Between a vacuum pump's upper bearing and its rotor, a ring on the shaft has to carry the rotor's clamping force, feed oil to the bearing and keep that oil from climbing to the rotor. It turns at 36,000 rpm on a 19.55 mm shaft and stands on the bearing's inner ring, 20 mm inside and 25.6 mm outside; measured up from there, two 1.5 mm holes in the shaft give oil at 2.5 mm, and a 20 × 28 mm shim under the rotor must lie at 16 mm. A fixed gland surrounds it, 32 mm wide inside up to 8 mm and 24.8 mm from there to 15 mm, with the inside of the rotor beyond. Yearly need: 400.

Oil leaves the shaft low down and must not get past the gland's throat, so I put a disc between the two. It is 30.5 mm across against the throat's 24.8 mm, and lies 5 to 7 mm up. Two 2 mm holes at 2.5 mm release the oil below it, and whatever creeps up the outside is flung off at the disc's edge.

Inside, the lowest 4 mm are widened to 21 mm. That leaves a ring-shaped channel of 0.7 mm round the shaft, so the holes of the two parts needn't line up.

Above the disc the sleeve is 24 mm across, which leaves 0.4 mm to the throat. The bore has only 0.03 mm of play on the shaft, to keep the part centred at speed.

The clamping force passes straight down through the sleeve and a 25 mm collar onto the inner ring, without touching the outer one. I turn it from 304, which needs no coating in vacuum.

The model, in OpenSCAD:

```openscad
// Oil slinger. Carries the rotor on the upper bearing's inner ring; the oil leaves under its disc, which throws it clear of the gland's throat.

$fn = 96;

CLOSE_FIT = 0.03;
HUB_GRIP = 0.05;
LEG_H = 71;
FOOT_H = 10;
FOOT_SUNK = 4;
BEARING_BORE = 20;
BEARING_W = 9;
BEARING_COLLAR = 25;
UPPER_BEARING = 195;
SLINGER_D = 24;
SLINGER_H = 16;
SLINGER_DISC = 30.5;
SLINGER_AT = 5;
SLINGER_T = 2;
SLINGER_HOLE = 2;
HUB_BORE = 19.5;
JET_Z = 206.5;
LEG_Z = FOOT_H - FOOT_SUNK;
CHASSIS_Z = LEG_Z + LEG_H;
SLINGER_Z = CHASSIS_Z + UPPER_BEARING + BEARING_W;

ROTOR_SEAT = HUB_BORE + HUB_GRIP;

bore = ROTOR_SEAT + CLOSE_FIT;
gallery = BEARING_BORE + 1;
top = SLINGER_AT + SLINGER_T;

// Half section through corners [diameter, z].
module section(corners) {
    polygon([for (c = corners) [c[0] / 2, c[1]]]);
}

module slinger() {
    difference() {
        rotate_extrude()
            section([
                [gallery, 0], [BEARING_COLLAR, 0],
                [BEARING_COLLAR, SLINGER_AT], [SLINGER_DISC, SLINGER_AT],
                [SLINGER_DISC, top], [SLINGER_D, top],
                [SLINGER_D, SLINGER_H], [bore, SLINGER_H],
                [bore, SLINGER_AT - 1], [gallery, SLINGER_AT - 1]
            ]);

        // Oil holes, drilled through both sides
        translate([0, 0, CHASSIS_Z + JET_Z - SLINGER_Z])
            rotate([90, 0, 0])
                cylinder(d = SLINGER_HOLE, h = 2 * SLINGER_D, center = true);
    }
}

slinger();
```
